Main sheet of a welded hydraulic tank under a mower's sloping hood. It forms the rear wall and the top; floor, front plate and end plates are separate.

Datum: the floor's upper face at the tank's rear; x forward, z up.

- Floor and front plate: the tank is 213 mm deep outside. The front plate carries the ports and ends at z 267.
- End plates: flat, their inner faces 450 mm apart.
- Hood's underside: z 448 at x 0, falling to z 372 at x 213. Fittings up to 50 mm tall stand on the top.
- Filler: 42 mm body, square to the hood, centred at x 47, z 364 on the middle line; three M5 screws on 72 mm.
- Return filter: 62 mm body, 110 mm down the slope and 120 mm to the right; two M6 screws, 44 mm to each side. A threaded plate lies under the top.
- At least 28 litres inside, unpressurised.
- 250 a year.

Hood and fittings decide the top. It has to run parallel to the hood, so that the filler stands square to it, and about 60 mm below, so that the fittings have room. I fold rear wall, sloping top and a short front lip from one sheet. The rear bend then replaces a long weld that would have to hold oil; the one at the front plate stays, and the front bend only moves it down to the lip's edge.

The sheet is S235, 3 mm, laser-cut and folded with a 4 mm inside radius. There is no pressure beyond the oil's own head, and 3 mm is easy to weld tight. The rear wall is 381 mm high, and the top falls about 20° to 305 mm. The lip comes down 38 mm to meet the front plate, which puts that seam on flat metal away from the bend.

Inside, 207 × 340 × 450 mm gives about 32 litres. All holes for filler and filter are cut in the top, with plain clearance for the screws, since the plate beneath has the threads.

The model, in CadQuery:

```python
"""Oil tank's main sheet, in the mower's own axes: x runs aft, y to the right, z up. The brief's datum lies at x = -199, z = 533."""

import math
import cadquery as cq

CLEAR = {3: 3.4, 4: 4.5, 5: 5.5, 6: 6.6, 8: 9, 10: 11, 12: 13.5, 14: 15.5, 16: 17.5, 20: 22}  # ISO 273, medium
DECK_Z = 520
DECK_WALL = 8
DECK_TOP = DECK_Z + DECK_WALL
HOOD_REAR_X, HOOD_FRONT_X, HOOD_TAPER = -193, -655, 0.36
HOOD_REAR = [(318, 850), (297, 914), (252, 960), (190, 986)]
HOOD_FRONT_CREASE = (247, 770)
NECK_X = -268
OIL_X, OIL_HALF, OIL_TOP, OIL_WALL, OIL_FLOOR = (-412, -199), 225, (838, 914), 3, 5
OIL_SEAM = 800
OIL_BEND = 4  # inside radius
RETURN_AT = (110, -120)
RETURN_BOWL = 62
RETURN_BOLTS = (-44, 44)
FILLER_SCREWS = (72, 3)


def on_line(a, b, u):
    """v where the straight line through a and b reaches u."""
    return a[1] + (b[1] - a[1]) * (u - a[0]) / (b[0] - a[0])


def oil_filler():
    """On the tank's top, under the hood's neck."""
    front, rear = zip(OIL_X, OIL_TOP)
    slope = (rear[1] - front[1]) / (rear[0] - front[0])
    hood_rear = (HOOD_REAR_X, HOOD_REAR[3][1])
    hood_front = (HOOD_FRONT_X, HOOD_FRONT_CREASE[1] + HOOD_TAPER * (HOOD_REAR[3][1] - HOOD_REAR[0][1]))
    hood_slope = (hood_rear[1] - hood_front[1]) / (hood_rear[0] - hood_front[0])
    # the neck stands square to the hood's top
    drop = on_line(hood_front, hood_rear, NECK_X) - on_line(front, rear, NECK_X)
    x = NECK_X + hood_slope * drop / (1 + slope * hood_slope)
    return cq.Plane(origin=(x, 0, on_line(front, rear, x)), xDir=(-1, 0, -slope), normal=(-slope, 0, 1))


# The bent sheet
floor = DECK_TOP + OIL_FLOOR
front, rear = zip(OIL_X, OIL_TOP)
sheet_drop = OIL_WALL * math.hypot(rear[0] - front[0], rear[1] - front[1]) / (rear[0] - front[0])
inner_front_x, inner_rear_x = OIL_X[0] + OIL_WALL, OIL_X[1] - OIL_WALL
inner_front = (inner_front_x, on_line(front, rear, inner_front_x) - sheet_drop)
inner_rear = (inner_rear_x, on_line(front, rear, inner_rear_x) - sheet_drop)


def bends(a, b):
    """The two long edges through these points of the side view."""
    return cq.selectors.NearestToPointSelector((a[0], 0, a[1])) + cq.selectors.NearestToPointSelector((b[0], 0, b[1]))


tank = (
    cq.Workplane("XZ")
    .polyline([
        (OIL_X[1], floor), rear, front, (OIL_X[0], OIL_SEAM),
        (inner_front_x, OIL_SEAM), inner_front, inner_rear, (inner_rear_x, floor),
    ])
    .close()
    .extrude(OIL_HALF, both=True)
    .edges(bends(front, rear)).fillet(OIL_BEND + OIL_WALL)
    .edges(bends(inner_front, inner_rear)).fillet(OIL_BEND)
)

# Filler and return filter openings, with their screw holes
top_holes = (
    cq.Workplane(oil_filler())
    .circle(44 / 2)
    .polarArray(FILLER_SCREWS[0] / 2, 0, 360, FILLER_SCREWS[1]).circle(CLEAR[5] / 2)
    .pushPoints([RETURN_AT]).circle((RETURN_BOWL + 2) / 2)
    .pushPoints([(RETURN_AT[0], RETURN_AT[1] + v) for v in RETURN_BOLTS]).circle(CLEAR[6] / 2)
    .extrude(-OIL_WALL)
)

result = tank.cut(top_holes)
```
